Between a powered roller conveyor and the electrics below it, a vehicle needs a floor that keeps dirt and chain oil out. From the vehicle's middle, two chassis rails 60 mm wide run lengthwise at ±393 mm, with M6 threads 23 and 958 mm along; the conveyor's two cross rails stand on the floor over the full width, with flanges from 5 to 45 and from 936 to 976 mm, and lead the 2.5 kN tote load into the chassis rails. The flanks are at ±425 mm, side strips begin 27 mm above the chassis rails, an end plate takes over from 977 to 1000 mm, an M40 cable gland sits 258 mm across and 590 along, and 400 floors are needed a year.

The cross rails carry the tote to the chassis, so this floor only has to close the space and hold the conveyor together as a module. DC01 sheet of 1.5 mm is enough; it is laser cut, bent, welded to the cross rails and powder coated with them.

The floor is 850 mm wide and 975 long. It starts 1 mm from the vehicle's middle, which leaves a gap for the floor of the other half. Both sides turn up by 25 mm, flush with the flanks. They stiffen the long edges, hold spilt oil back and leave a 2 mm seam under the side strips. They run on to 998 mm and close the sides above the end plate's foot.

The screw holes are 8.6 mm for M6, because the chassis is welded and its threads may be slightly out. The gland's hole is 40.5 mm. Edges that a hand meets are broken by 0.3 mm.

CAD program (CadQuery, mm):

```python
"""Deck pan."""

import cadquery as cq

HALF_W, HALF_L = 425, 1000
SKIN, THIN, GAP = 2, 1.5, 2
EDGE_BREAK = 0.3  # large sheet that a hand meets has its cut edges brushed on the flat blank, but for small holes
Z_DECK = 458
Z_SEAM = 484
IN_W = HALF_W - SKIN
TUBE_H = 60
UPPER_X = IN_W - TUBE_H / 2
IDLE_Y = 45
CHAIN_Y = 936
RAIL_FLANGE = 40
RAIL_SCREW = 22
PAN_END = CHAIN_Y + RAIL_FLANGE
GLAND_AT, GLAND_D = (258, 590), 40  # clear of all electrics
CLEAR = {3: 3.4, 4: 4.5, 5: 5.5, 6: 6.6, 8: 9, 10: 11, 12: 13.5}

DECK_SCREW_YS = [IDLE_Y - RAIL_SCREW, CHAIN_Y + RAIL_SCREW]


def make_deck_pan(edge=EDGE_BREAK):
    high = Z_SEAM - 1 - Z_DECK
    inner, outer = THIN, 2 * THIN  # bend radii
    length = PAN_END - GAP / 2

    pan = (
        cq.Workplane("XZ", origin=(0, GAP / 2, 0))
        .moveTo(-HALF_W, high)
        .lineTo(-HALF_W, outer)
        .tangentArcPoint((outer, -outer))
        .lineTo(HALF_W - outer, 0)
        .tangentArcPoint((outer, outer))
        .lineTo(HALF_W, high)
        .lineTo(HALF_W - THIN, high)
        .lineTo(HALF_W - THIN, outer)
        .tangentArcPoint((-inner, -inner))
        .lineTo(-HALF_W + outer, THIN)
        .tangentArcPoint((-inner, inner))
        .lineTo(-HALF_W + THIN, high)
        .close()
        .extrude(-length)
    )

    # the side walls run on past the end of the floor
    wall_end = HALF_L - SKIN
    wings = (
        cq.Workplane("XY", origin=(0, (PAN_END + wall_end) / 2, 5))
        .pushPoints([(s * (HALF_W - THIN / 2), 0) for s in (-1, 1)])
        .rect(THIN, wall_end - PAN_END)
        .extrude(high - 5)
    )
    gland = cq.Workplane("XY").center(*GLAND_AT).circle((GLAND_D + 0.5) / 2).extrude(THIN)
    pan = pan.union(wings).cut(gland)

    # cut edges on both sides of the sheet: neither those across its thickness nor the bend lines
    if edge:
        pan = (
            pan.edges()
            .filter(lambda e: e.Length() > THIN + 0.1 and abs(e.Length() - length) > 0.1)
            .chamfer(edge)
        )

    # Screw holes stay square, for their heads and clinch nuts
    screws = (
        cq.Workplane("XY")
        .pushPoints([(s * UPPER_X, y) for s in (-1, 1) for y in DECK_SCREW_YS])
        .circle((CLEAR[6] + 2) / 2)
        .extrude(THIN)
    )
    return pan.cut(screws)


result = make_deck_pan()
```
